The removable panels on a vehicle's sheet-metal hood need something solid to be screwed to. Each panel has one of these along either upright edge.

Datum is the recess's lower corner, where its sill meets its side rib, on the back of the 2 mm panel. The panel's screws are M6 × 12, 15 mm from the rib and 27 and 250 mm above the sill. At 276 mm the panel folds inward. Rib and sill are 2 mm steel sheet; the rib reaches 16 mm back from the panel, the sill 14 mm.

Panels come off at every service, so the threads must last. The load is the panel's own few kilograms and some shaking. It's painted together with the hood. 160 a year.

Two-millimetre sheet holds barely two turns of an M6 thread, so the screws need a thicker piece behind the panel. I take 30 × 8 mm flat S235 bar, saw it to 262 mm and drill and tap it in a jig. Rivet nuts in the sheet would also work, but they can spin after years of service.

Eight millimetres give eight full turns of thread. The 12 mm screw passes the panel and the whole thread. The bar is half as deep as the 16 mm rib, so it stays hidden behind it.

At 30 mm width the screw line runs down the middle, with one edge against the rib, where it is welded. The bar stands on the sill and ends 14 mm below the panel's fold, so the bend's inside radius can't foul it. Its two M6 threads are 27 and 250 mm up.

CAD program (build123d, mm):

```python
"""Panel post.

x = 0 is the screw line, 15 from the rib; y = 0 is the panel's back, with the bar toward -y; z = 0 is the sill.
"""

from functools import cache
from build123d import *

RECESS_LOW = 638
PANEL_SCREW_Z = (665, 888)
PANEL_POST = (30, 8, 262)
X, Y, Z = Vector(1, 0, 0), Vector(0, 1, 0), Vector(0, 0, 1)
CUT = Mode.SUBTRACT
PLANES = {"x": (Plane.YZ, X), "y": (Plane.XZ, Y), "z": (Plane.XY, Z)}


def discs(d, *centres):
    with BuildSketch() as sketch:
        with Locations(*(centres or [(0, 0)])):
            Circle(d / 2)
    return sketch.sketch


def prism(sketch, axis, start, end, mode=Mode.ADD, on=Location()):
    """Extrudes a sketch along an axis; it is drawn in (y, z), (x, z) or (x, y)."""
    plane, way = PLANES[axis]
    extrude(on * Pos(way * start) * plane.location * sketch, end - start, dir=turned(on, way), mode=mode)


def turned(frame, way):
    return (frame * Pos(way)).position - frame.position


def block(xs, ys, zs, mode=Mode.ADD):
    with Locations(tuple(sum(v) / 2 for v in (xs, ys, zs))):
        Box(*(abs(b - a) for a, b in (xs, ys, zs)), mode=mode)


def span(half):
    return -half, half


def holes(d, axis, start, end, *centres, on=Location()):
    prism(discs(d, *centres), axis, start, end, CUT, on)


@cache
def make_panel_post():
    wide, thick, high = PANEL_POST
    with BuildPart() as part:
        block(span(wide / 2), (-thick, 0), (0, high))
        holes(6, "y", -thick, 0, *[(0, z - RECESS_LOW) for z in PANEL_SCREW_Z])
    return part.part


result = make_panel_post()
```
